Job: to carry a robot link and a ring gear on one row of crossed rollers, round a thin flexing gear that stands still. The datum is the front face, where the ring gear sits; distances run to the rear.

- Ring gear: a 65.99 mm spigot, 2 mm long, centres in this part. An O-ring in its face seals between 67.5 and 70.5 mm diameter.
- Screws from the front, on a 77 mm circle: sixteen M4 from the link, starting at 11.25°, each pulling about 7 kN; four M3 from the ring gear, starting at 45°.
- Rollers: 44, 6 mm thick, on an 85 mm circle at 12.3 mm; worst load 700 N each.
- A seal lip for an 84 mm shaft runs between 1.2 and 6.2 mm.
- Flexing gear: up to 63.5 mm across inside; its diaphragm crosses at 18.2 mm, with a 2 mm corner radius.
- Outer ring bore: 86 mm.
- 2,000 a year, greased.

Raceway, seal track and link threads share one ring, so the link's screws pull directly on the ring that the rollers carry. The ring is turned from 100Cr6 with stock and tapped; raceway and seal track are then hardened and ground. The bore and the front face are ground after hardening too, as the ring gear's spigot has only 0.01 mm of play.

The outside is 84 mm, which suits the seal and leaves 1 mm to the outer ring. The raceway is a 90° groove with a wheel relief at its root, where 5 mm of steel remains to the bore.

The bore is 66 mm throughout. It takes the ring gear's spigot and leaves over 1 mm round the flexing gear. The ring ends at 16.7 mm, 1.5 mm short of the diaphragm, and a 1 mm chamfer there gives room to the gear's rounded corner.

The M4 threads are 7 mm deep. Their drilled ends reach 9 mm, just past where the raceway begins, but lie over 1 mm inside its flank. The M3 threads, 6 mm deep, sit midway between M4 holes.

The model, in CadQuery:

```python
"""Hat inner ring. Its axis is z, which points to the front; the front face, the datum, lies at z = -15.5."""

import math
import cadquery as cq

BREAK = 0.3
CHAMFER = 0.5
DRILL_POINT, SINK = 140, 0.4  # a countersink is SINK wider than its thread or hole
PITCH = {2.5: 0.45, 3: 0.5, 4: 0.7, 5: 0.8, 6: 1}
RELIEF_W, RELIEF_DEPTH = 1.1, 0.2  # wheel relief at the root of a V raceway
RACE_GAP = 0.5  # from the rollers' circle to each ring
FLEX_ROOM = 66  # clear bore round the flexing barrel
INNER_RING_Z = -15.5
INNER_PCD, INNER_HOLES, INNER_THREAD, INNER_THREAD_DEPTH = 77, 16, 4, 7  # size 25 output pattern
INNER_ANGLE = 180 / INNER_HOLES
COVER_SCREWS = 4
SPLINE_SCREW_ANGLE = 45
HAT_RACE_D = 85
HAT_RACE_Z = -27.8
HAT_ROLLER = 6
RIM_Z = -33.7
DIAPHRAGM_GAP = 1.5


def vee(race_d, level, roller, side):
    """The corners of a 90 degree raceway with its wheel relief, from the front; side is 1 in an outer ring, -1 in an inner."""
    half = roller / math.sqrt(2)
    land, neck, floor = (race_d + 2 * side * depth for depth in (RACE_GAP, half - RELIEF_W / 2, half + RELIEF_DEPTH))
    front = [(land, half - RACE_GAP), (neck, RELIEF_W / 2), (floor, RELIEF_W / 2)]
    return [(d, level + z) for d, z in front] + [(d, level - z) for d, z in reversed(front)]


HAT_RING_LAND = HAT_RACE_D - 2 * RACE_GAP
HAT_INNER_RING = [
    (FLEX_ROOM, INNER_RING_Z), (HAT_RING_LAND, INNER_RING_Z), *vee(HAT_RACE_D, HAT_RACE_Z, HAT_ROLLER, -1),
    (HAT_RING_LAND, RIM_Z + DIAPHRAGM_GAP), (FLEX_ROOM, RIM_Z + DIAPHRAGM_GAP)]


def turned(corners):
    """The solid turned about z from a half section of (diameter, level) corners."""
    return cq.Workplane("XZ").polyline([(d / 2, z) for d, z in corners]).close().revolve(360, (0, 0), (0, 1))


def polar(radius, degrees):
    return radius * math.cos(math.radians(degrees)), radius * math.sin(math.radians(degrees))


def bolt_circle(pcd, count, start=0):
    return [polar(pcd / 2, start + 360 * k / count) for k in range(count)]


def drill_point(d):
    return d / 2 / math.tan(math.radians(DRILL_POINT / 2))


def tap_drill_depth(thread, depth):
    return depth + 2 * PITCH[thread]


def blind_thread(thread, depth):
    """The room of a countersunk, tapped blind hole below z = 0."""
    core, drilled = thread - PITCH[thread], tap_drill_depth(thread, depth)
    return turned([
        (0, 0), (thread + SINK, 0), (thread, -SINK / 2), (thread, -depth),
        (core, -depth), (core, -drilled), (0, -drilled - drill_point(core))])


def threads(spots, thread, depth):
    """Blind threads at those spots in the front face."""
    hole = blind_thread(thread, depth).val()
    return cq.Workplane("XY", origin=(0, 0, INNER_RING_Z)).pushPoints(spots).eachpoint(lambda loc: hole.moved(loc))


INNER_SPOTS = bolt_circle(INNER_PCD, INNER_HOLES, INNER_ANGLE)
SPLINE_SPOTS = bolt_circle(INNER_PCD, COVER_SCREWS, SPLINE_SCREW_ANGLE)
SPLINE_THREAD_DEPTH = 6

ring = (
    turned(HAT_INNER_RING)
    .faces(">Z").edges().chamfer(CHAMFER)
    .faces("<Z").edges(cq.selectors.RadiusNthSelector(-1)).chamfer(BREAK)
    .faces("<Z").edges(cq.selectors.RadiusNthSelector(0)).chamfer(1)
)

result = (
    ring
    .cut(threads(INNER_SPOTS, INNER_THREAD, INNER_THREAD_DEPTH))
    .cut(threads(SPLINE_SPOTS, 3, SPLINE_THREAD_DEPTH))
)
```
